A round robot vacuum cleaner, 2.85 kg at 0.25 m/s, needs a front shell that feels a touch. Datum: robot's centre on the floor, y ahead, mm; radii and angles are about (0, −1.5).

- It slides 3 back on a ledge, top at z 18; a hit from the side also shifts it by 2 sideways. A strip of radius 165 holds it from below by 2.2 tapping screws at (±56, 138) and (±150, 13), on pegs that end at z 18.2.
- It presses switch levers at ±22°, radius 147.3, z 27.
- Return springs bear inside it near (±50, 153), z 31 to 38.
- A sensor board lies at z 49, screwed at (±56, 138) and (±109.5, 104.3). Its infrared pairs look out at 0, ±13, ±32 and +56°, its receivers at ±4 and ±50°, z 50 to 57.5.
- A dark window, 1.3 thick, covers z 46.5 to 60 out to x ±145.
- The top plate: radius 155.5 about the robot's centre, top at z 76. Its skirt goes down to z 66.5 and has a rim of radius 157.3, notched for the shell's front ribs.
- The body's front wall, radius 155 about the robot's centre, stands up to z 41, with gaps for the bosses at (±56, 138).
- The body's sides begin behind the shell's ends, at y −10.5 up to z 69 and at y −5.5 above. The ledge reaches x ±159.4 there.

50,000 a year.

The shell must take 0.5 x 2.85 x 0.25² = 0.09 J at each knock and carry the sensors with it. I mould it in ABS, which is tough and takes bosses and ribs in the same shot.

The wall is 2.4 mm thick and follows the strip's radius of 165. Above z 70.5 it rounds inward to a lip of radius 160.3. That leaves about 3.3 mm to the top plate at the front, just more than the travel.

Radial ribs, 1.6 mm thick at the board and thinner below, tie the screw bosses to the wall, so a blow reaches the pegs without bending the skin. Two paddles, 11 mm wide, hang down to z 22 and meet the levers.

The window lies in a recess in the outer face. Behind it I open only separate apertures, so the bars between them back the window and part each emitter from its receiver. A slide in the mould forms both. The ends turn inward as short tails, and a short seam crosses the right shoulder.

The part in CadQuery (millimetres):

```python
"""Bumper."""

import math
import cadquery as cq

WALL = 2
DRAFT = 0.5
TAPER = 1
PLAY = 0.3  # between mouldings that move
HEIGHT = 76
GLASS_R = 155.5
RIM_Z = 75.5
SHOULDER_Z = 70.5
BUMPER_R, BUMPER_Y, LIP_R = 165, -1.5, 160.3  # the bumper's arc, its centre and its inner edge
BUMPER_END = ((166, -1.5), (150, 6.9))  # slanted end wall, from outside to inside
BUMPER_END_X = 156.5
BUMPER_TAIL = ((164.8, -0.9), (161.3, -7), (159.1, -5.8), (162.3, 0), (163, 1.4), (164.8, 1.2))
BUMPER_SEAM, BUMPER_SEAM_W = ((162, 15.8), (167, 13.6)), 0.8  # a short seam across its right shoulder
LEDGE_Z = 16
SKIRT_Z = 66.5  # lower edge of the skirt under the top plate
FRONT_WALL_Z = 41
TAIL_Z = 68.5
SILL_X = 159.4
SMALL = dict(pilot=1.75, boss=5, deep=5.6)
BUMPER_WALL, BUMPER_Z, BUMPER_TRAVEL = 2.4, LEDGE_Z - 0.2, 3
PEGS = ((56, 138), (150, 13))
PEG_Z = LEDGE_Z + WALL + 0.2
PADDLE_R, PADDLE_TURN, PADDLE_W, PADDLE_Z = 147.3, 22, 11, 22  # the faces that press the bump switches
PADDLE_T = 1.4
SHELF_BOSS = (109.5, 104.3)
SHELF_Z = 49
WINDOW_X, WINDOW_Z, WINDOW_T = 145, (46.5, 60), 1.3
APERTURES = ((1, 6), (8, 20), (27, 35.7), (37.7, 47), (77, 85.5), (87.3, 95), (120, 130))  # each side
SIDE_APERTURES, APERTURE_Z = ((131.6, 135.2), (136.8, 141.5)), (50, 57.5)
FAR = 200


def tan(angle):
    return math.tan(math.radians(angle))


def paired(*points):
    """Each point on the right and on the left."""
    return [(side * x, y) for x, y in points for side in (1, -1)]


def rect(x0, x1, y0, y1):
    return [(x0, y0), (x1, y0), (x1, y1), (x0, y1)]


def bar(a, b, width):
    """A strip from a to b."""
    length = math.dist(a, b)
    nx, ny = -(b[1] - a[1]) / length * width / 2, (b[0] - a[0]) / length * width / 2
    return [(a[0] - nx, a[1] - ny), (b[0] - nx, b[1] - ny), (b[0] + nx, b[1] + ny), (a[0] + nx, a[1] + ny)]


def beyond(a, b, part):
    """The point past b on the line from a, by that part of its length."""
    return b[0] + (b[0] - a[0]) * part, b[1] + (b[1] - a[1]) * part


def prism(points, z0, z1, draft=DRAFT):
    """The convex outline at z0 drawn to z1, narrowing by the draft."""
    return cq.Workplane("XY", origin=(0, 0, z0)).polyline(points).close().extrude(z1 - z0, taper=draft)


def cone(r, place, top, foot):
    """A round that has r at the top and narrows by the draft down to its foot."""
    high = top - foot
    return cq.Workplane(obj=cq.Solid.makeCone(r - high * tan(DRAFT), r, high, cq.Vector(*place, foot)))


def holes(d, places, z0, z1):
    return cq.Workplane("XY", origin=(0, 0, z0)).pushPoints(places).circle(d / 2).extrude(z1 - z0)


def leaning(r, z0, z):
    """The radius at z of a drafted wall that has r at z0 and narrows upward."""
    return r - (z - z0) * tan(DRAFT)


def bumper_dish(inset=0):
    """The bumper as a full round, or the room inside it."""
    r, top = BUMPER_R - inset, RIM_Z - inset * 0.9
    wall, crest = leaning(r, BUMPER_Z, SHOULDER_Z), LIP_R + 1.1 - inset * 0.3
    bulge = (wall * 0.75 + crest * 0.25, SHOULDER_Z * 0.38 + top * 0.62)
    return (
        cq.Workplane("XZ")
        .moveTo(0, BUMPER_Z)
        .lineTo(r, BUMPER_Z)
        .lineTo(wall, SHOULDER_Z)
        .threePointArc(bulge, (crest, top))
        .lineTo(0, top)
        .close()
        .revolve(360, (0, 0), (0, 1))
        .translate((0, BUMPER_Y, 0))
    )


def bumper_plan(forward=0, z0=BUMPER_Z, draft=DRAFT):
    """All that lies ahead of the bumper's slanted ends."""
    outer, inner = [(x, y + forward) for x, y in BUMPER_END]
    middle = beyond(outer, inner, 1)
    ends = prism([outer, (outer[0], FAR), (middle[0], FAR), middle], z0, HEIGHT, draft).mirror("YZ", union=True)
    return prism(rect(-outer[0], outer[0], inner[1], FAR), z0, HEIGHT, draft).union(ends)


# ribs, bosses and paddles inside the bumper
ribs = cq.Workplane("XY")
for places, foot in ((PEGS, PEG_Z), ((SHELF_BOSS,), FRONT_WALL_Z + 1)):
    for x, y in places:
        out = BUMPER_R / math.hypot(x, y - BUMPER_Y)
        rib = prism(bar((x, y), (x * out, BUMPER_Y + (y - BUMPER_Y) * out), 2.1), RIM_Z, foot)
        rib = rib.union(cone((SMALL["boss"] + 0.5) / 2, (x, y), SHELF_Z, foot))
        ribs = ribs.add(rib) if not ribs.vals() or not isinstance(ribs.val(), cq.Shape) else ribs.union(rib)
spread = 2 * (SHELF_Z - PADDLE_Z) * tan(DRAFT)  # the paddles widen upward
paddle = (
    cq.Workplane("XY", origin=(0, PADDLE_R + PADDLE_T / 2, SHELF_Z))
    .rect(PADDLE_W + spread, PADDLE_T + spread)
    .extrude(PADDLE_Z - SHELF_Z, taper=DRAFT)
    .rotate((0, 0, 0), (0, 0, 1), -PADDLE_TURN)
    .translate((0, BUMPER_Y, 0))
)
ribs = ribs.union(paddle).mirror("YZ", union=True).intersect(bumper_dish(BUMPER_WALL - 0.5))

seam = prism(bar(*BUMPER_SEAM, BUMPER_SEAM_W), HEIGHT, SHOULDER_Z - 1).cut(bumper_dish(0.4))
room = bumper_dish(BUMPER_WALL).intersect(bumper_plan(WALL))

# the room inside the lip, down to the shelf of the infrared board
well = cone(LIP_R, (0, BUMPER_Y), RIM_Z, SHELF_Z).intersect(prism(rect(-FAR, FAR, 8.5, FAR), RIM_Z, SHELF_Z))
lip = holes(2 * LIP_R - 0.1, [(0, BUMPER_Y)], SHOULDER_Z, HEIGHT).intersect(bumper_plan(WALL + 0.6, SHOULDER_Z, 0))

# between the bumper's two end walls
gap = prism(rect(-BUMPER_END_X - 0.5, BUMPER_END_X + 0.5, -20, 10), BUMPER_Z, HEIGHT)
# the tops of the end walls stand back from the top plate by the bumper's travel
deck_x = GLASS_R + BUMPER_TRAVEL
deck_room = prism(rect(-deck_x, deck_x, -20, 10), HEIGHT, SKIRT_Z - 0.5)
sill_room = prism(rect(-SILL_X - 2.8, SILL_X + 2.8, -20, 10), BUMPER_Z, LEDGE_Z + WALL + PLAY, 0)

# the tail bends slightly inward at d, so it is two convex prisms that overlap
a, b, c, d, e, f = BUMPER_TAIL
tails = (
    prism([f, beyond(c, d, 0.2), c, b, a], BUMPER_Z, TAIL_Z)
    .union(prism([a, f, e, beyond(e, d, 2)], BUMPER_Z, TAIL_Z))
    .mirror("YZ", union=True)
)

# the recess of the window, with 0.1 to spare all round
z0, z1 = WINDOW_Z[0] - 0.1, WINDOW_Z[1] + 0.1
r0, r1 = (leaning(BUMPER_R, BUMPER_Z, WINDOW_Z[0]) - (z - WINDOW_Z[0]) * tan(TAPER) for z in (z0, z1))
window = (
    cq.Workplane("XZ")
    .polyline([(r0 - WINDOW_T, z0), (r0 + 1, z0), (r1 + 1, z1), (r1 - WINDOW_T, z1)])
    .close()
    .revolve(360, (0, 0), (0, 1))
    .translate((0, BUMPER_Y, 0))
    .intersect(prism(rect(-WINDOW_X - 0.1, WINDOW_X + 0.1, 0, FAR), z0, z1, 0))
)

apertures = cq.Workplane("XZ", origin=(0, FAR, 0))
for x0, x1 in (*APERTURES, *[(-x1, -x0) for x0, x1 in APERTURES], *SIDE_APERTURES):
    apertures = apertures.moveTo((x0 + x1) / 2, sum(APERTURE_Z) / 2).rect(x1 - x0, APERTURE_Z[1] - APERTURE_Z[0])
apertures = apertures.extrude(FAR - 60).edges("|Y").fillet(1)

bumper = (
    bumper_dish()
    .intersect(bumper_plan())
    .cut(room)
    .union(ribs)
    .cut(well)
    .cut(lip)
    .cut(gap)
    .cut(deck_room)
    .cut(seam)
    .union(tails)
    .cut(sill_room)
    .cut(holes(SMALL["pilot"], paired(*PEGS), PEG_Z, PEG_Z + SMALL["deep"]))
    .cut(holes(SMALL["pilot"], paired(PEGS[0], SHELF_BOSS), SHELF_Z, SHELF_Z - SMALL["deep"]))
    .cut(window)
    .cut(apertures)
)

result = bumper
```
